- Carries a drive wheel in front and a castor behind, on each side of a transport robot; swings 3.5 degrees each way.
- Datum: pivot axis, along x; y points astern.
- Pivot: fixed 20 mm shaft, with two bought flanged bushes, 23 outside and 10 long, one from each side.
- Wheel axle: 16 mm, parallel to the pivot, 150 ahead at the same height. It has a flat 6 below its centre, gripped by a plate from below with four M8 screws, 23 across by 32 along.
- Castor plate: lies on the arm's top, 17.5 above the pivot; four M8 screws, 23 by 32, centred 36 ahead.
- Stop buffer: M6 stud, 6 long, on the top, 202 ahead.
- Loads: 413 N up at the tyre, 56 outboard of the arm's middle; 20 N m of drive torque.
- Width between frame wall and motor shoulder: 42.
- 600 a year, indoors.

Four interfaces on one bar, from three directions, suit milling. I saw 40 x 35 mm flat bar of 6061-T6 to 233 mm and machine it from below, above and the side.

The 40 mm width leaves 2 mm in the 42 mm space for a bush flange and running play. The height follows from the 23 mm pivot bore, which keeps 6 mm of metal above and below. The tyre load bends the arm most at the castor plate's front screws: 413 N x 98 mm, plus the 20 N m of drive torque, over about 5,500 mm3, some 11 MPa. At the clamp's rear screws, where the arm is only 23 mm thick, 413 N x 16 mm plus the same 20 N m, over about 2,100 mm3, make some 13 MPa, so stiffness and threads matter more than strength.

The front is stepped up to 23 mm thick. A half-round seat 16 mm wide takes the axle from below and leaves 9.5 mm over it. The step's face lies 0.5 mm above the axle's flat, so the clamp plate presses on the flat before it can touch the arm.

The clamp's M8 threads go right through. Those for the castor plate are 19 mm deep from above, and the buffer has a blind M6. The bore's rims are chamfered 0.5 to start the bushes.

The model, in CadQuery:

```python
"""Swing arm. The pivot's axis is x. The motor's axle is clamped under its front, and the castor plate is screwed on its rear."""

import cadquery as cq

LEAD_IN = 0.5
AXLE_Y = 20
WHEEL_D = 165
AXLE_Z, AXLE_D, AXLE_FLAT = WHEEL_D / 2, 16, 6
CASTOR_H = 100
ARM_W = 40
ARM_H = 35
ARM_YS = (-45, 188)
ARM_REACH = 150
PIVOT_Y, PIVOT_Z = AXLE_Y + ARM_REACH, CASTOR_H - ARM_H / 2
CLAMP_BOLTS = (23, 32)
CLAMP_GAP = 0.5
ARM_STEP_Y = 50
ARM_STEP_R = 2
ARM_STEP = AXLE_Z - AXLE_FLAT + CLAMP_GAP
TAIL_BOLTS_Y = 134
TAIL_TAP = 19
SHAFT_BUSH = (23, 10, 30, 1.5)
BUFFER_YS = (-32, 230)
BUFFER_STUD = 6


def area(x0, x1, y0, y1):
    return (
        cq.Workplane("YZ")
        .center((x0 + x1) / 2, (y0 + y1) / 2)
        .rect(abs(x1 - x0), abs(y1 - y0))
    )


top, step = ARM_H / 2, ARM_STEP - PIVOT_Z

arm = (
    area(ARM_YS[0] - PIVOT_Y, ARM_YS[1] - PIVOT_Y, -top, top)
    .extrude(ARM_W / 2, both=True)
    .faces(">X")
    .workplane(origin=(0, 0, 0))
    .hole(SHAFT_BUSH[0])
    .edges("%CIRCLE")
    .chamfer(LEAD_IN)
)

arm = arm.cut(
    area(ARM_YS[0] - PIVOT_Y - 5, ARM_STEP_Y - PIVOT_Y, -ARM_H, step)
    .extrude(ARM_W, both=True)
    .edges("|X")
    .fillet(ARM_STEP_R)
)

# seat of the motor's axle
arm = arm.cut(
    cq.Workplane("YZ")
    .center(-ARM_REACH, AXLE_Z - PIVOT_Z - AXLE_D)
    .slot2D(3 * AXLE_D, AXLE_D, 90)
    .extrude(ARM_W, both=True)
)

arm = (
    arm.faces(">Z")
    .workplane(origin=(0, -ARM_REACH, top))
    .rarray(*CLAMP_BOLTS, 2, 2)
    .hole(8)
)

arm = (
    arm.faces(">Z")
    .workplane(origin=(0, TAIL_BOLTS_Y - PIVOT_Y, top))
    .rarray(*CLAMP_BOLTS, 2, 2)
    .hole(8, TAIL_TAP)
    .rarray(*CLAMP_BOLTS, 2, 2)
    .hole(6.8, TAIL_TAP + 2)
)

arm = (
    arm.faces(">Z")
    .workplane(origin=(0, BUFFER_YS[0] - PIVOT_Y, top))
    .pushPoints([(0, 0)])
    .hole(6, BUFFER_STUD + 2)
    .pushPoints([(0, 0)])
    .hole(5, BUFFER_STUD + 3.6)
)

result = arm
```
